- Carries three boards, 87.6 x 45.6 x 1.6 mm with 5.5 mm corner radii, from bench to soldering table; 400 a year.
- Datum: middle of its top face. Board centres: x 5, y -54, 0, 54, tops level with the face.
- Each board has 3.1 mm holes at (-40.5, -10) and (40.5, 14) from its centre, for 3 mm pins; leads hang below.
- It rests on seats under its corners, 120 mm apart along y, in a pocket 159 x 179 mm.
- Two 6 mm table pins at x ±70, y -82 stand 8 mm above the seats and may not pass the top.
- Lid on top. Two hinges at the left edge, y ±32: leaves 19 x 32 x 1 mm under the lid, screw heads at x -65; side screws M3, 4.7 mm down, y ±21, ±43.
- Keeper at the right edge, 9 x 38 x 1 mm, screws x 74, y ±14. Latch: M3, 4 mm down, y ±5, hanging 26 mm below the top.
- Must stand on a bench on M3 posts 25 mm long.
- Load 5 kg; hot, flux.

The plate is 158 x 178 mm, 0.5 mm clear of the pocket all round, and 8 mm thick so that the pins end level with its top. With 49 N in the middle it bends about 0.01 mm between the seats.

Each board drops into a pocket 1.6 mm deep. A window below leaves a ledge for the edge and room for leads. The end ledges are 7 mm wide, so the 3 mm pins stand in their middle.

One table pin enters a 6.05 mm hole, the other a slot 2 mm longer, so a small error in pitch cannot jam it. Hinge leaves and keeper lie in recesses 1.2 mm deep, with 6.5 mm holes for their screw heads; the lid then closes flat. The bench posts keep the latch 7 mm off the bench.

Ground 6061 plate starts flat and is milled from above in one set-up. Pin holes and threads follow in a jig, then black anodising.

CAD program (FreeCAD, mm):

```python
"""Board carrier. A hole and a slot locate it on the table's pins; two pins locate each board.

The origin is the middle of the underside; the brief's datum, the top face, lies at z = 8."""

import FreeCAD as App
import Part
from FreeCAD import Vector

UP = Vector(0, 0, 1)
LEFT = Vector(-1, 0, 0)
RIGHT = Vector(1, 0, 0)
PITCH = {3: 0.5, 4: 0.7, 5: 0.8, 6: 1, 8: 1.25}  # ISO 261 coarse threads
TAP_DRILL = {3: 2.5, 4: 3.3, 5: 4.2, 6: 5, 8: 6.8}


def grid(xs, ys, z=0):
    return [(x, y, z) for x in xs for y in ys]


def pair(half, middle=0):
    return middle - half, middle + half


CARRIER_SIZE = (158, 178, 8)
WORK_AT, WORK_SIZE = [(5, y) for y in (-54, 0, 54)], (88, 46, 1.6)
WORK_LEDGE, WORK_PIN_D, WORK_PINS = 7, 3, [(-40.5, -10, 0), (40.5, 14, 0)]
NEST_PIN_D = 6
NEST_HOLES = grid(pair(70), pair(82))
PIN_PRESS = 0.03
PIN_PLAY = 0.05
NEST_PINS = NEST_HOLES[::2]  # both at the front, so that the carrier seats one way round only
CARRIER_FEET = grid(pair(60), pair(55))
LATCH_SCREWS = pair(5)
KEEPER_SIZE = (9, 38)
KEEPER_SCREWS = grid([74], pair(14))
HINGE_Y, HINGE_SIZE, HINGE_SCREWS, HINGE_DROP, LEAF_T = pair(32), (19, 32), grid([14], pair(11)), 4.7, 1


def holes(part, spots, way, d, depth):
    """Holes that open toward way."""
    return part.cut([Part.makeCylinder(d / 2, depth, Vector(*spot), way * -1) for spot in spots])


def blind_taps(part, spots, way, m, depth):
    part = holes(part, spots, way, m, depth)
    return holes(part, spots, way, TAP_DRILL[m], depth + 3 * PITCH[m])


def shifted(spots, x=0, y=0, z=0):
    return [(a + x, b + y, c + z) for a, b, c in spots]


def span(x, y, z, radius):
    """A block between the given limits, with rounded upright edges."""
    height = z[1] - z[0]
    block = Part.makeBox(x[1] - x[0], y[1] - y[0], height, Vector(x[0], y[0], z[0]))
    return block.makeFillet(radius, [e for e in block.Edges if e.BoundBox.ZLength > height / 2])


def slot(x, y, length, d, height):
    """A slot along x; length is between the centres of its ends."""
    a, b, r = x - length / 2, x + length / 2, d / 2
    edges = [
        Part.makeLine(Vector(a, y - r, 0), Vector(b, y - r, 0)),
        Part.Arc(Vector(b, y - r, 0), Vector(b + r, y, 0), Vector(b, y + r, 0)).toShape(),
        Part.makeLine(Vector(b, y + r, 0), Vector(a, y + r, 0)),
        Part.Arc(Vector(a, y + r, 0), Vector(a - r, y, 0), Vector(a, y - r, 0)).toShape(),
    ]
    return Part.Face(Part.Wire(edges)).extrude(Vector(0, 0, height))


HINGE_LID_SCREWS = [(x - CARRIER_SIZE[0] / 2, y + middle, 0) for middle in HINGE_Y for x, y, _ in HINGE_SCREWS]
WORK_PIN_SPOTS = [(x + a, y + b, 0) for x, y in WORK_AT for a, b, _ in WORK_PINS]

w, l, t = CARRIER_SIZE
carrier = span(pair(w / 2), pair(l / 2), (0, t), 8)
for x, y in WORK_AT:
    carrier = carrier.cut(span(pair(WORK_SIZE[0] / 2 - WORK_LEDGE, x), pair(WORK_SIZE[1] / 2 - 5, y), (0, t), 5.5))
carrier = carrier.cut(slot(NEST_PINS[1][0], NEST_PINS[1][1], 2, NEST_PIN_D + PIN_PLAY, t))
for x, y in WORK_AT:
    carrier = carrier.cut(span(pair(WORK_SIZE[0] / 2, x), pair(WORK_SIZE[1] / 2, y), (t - WORK_SIZE[2], t), 5.5))
# room for the hinges' leaves and the latch's keeper
for x, y, (deep, long) in [(-w / 2, y, HINGE_SIZE) for y in HINGE_Y] + [(w / 2, 0, KEEPER_SIZE)]:
    carrier = carrier.cut(span(pair(deep + 1.5, x), pair(long / 2 + 1.5, y), (t - LEAF_T - 0.2, t), 2.6))
carrier = holes(carrier, shifted(HINGE_LID_SCREWS + KEEPER_SCREWS, z=t), UP, 6.5, t)
carrier = holes(carrier, shifted(NEST_PINS[:1], z=t), UP, NEST_PIN_D + PIN_PLAY, t)
carrier = holes(carrier, shifted(WORK_PIN_SPOTS, z=t), UP, WORK_PIN_D - PIN_PRESS, t)
carrier = holes(carrier, shifted(CARRIER_FEET, z=t), UP, 3, t)
carrier = blind_taps(carrier, [(w / 2, y, t / 2) for y in LATCH_SCREWS], RIGHT, 3, 8)
carrier = blind_taps(carrier, [(-w / 2, y, t - HINGE_DROP) for _, y, _ in HINGE_LID_SCREWS], LEFT, 3, 6.5)

result = carrier
Part.show(result)
```
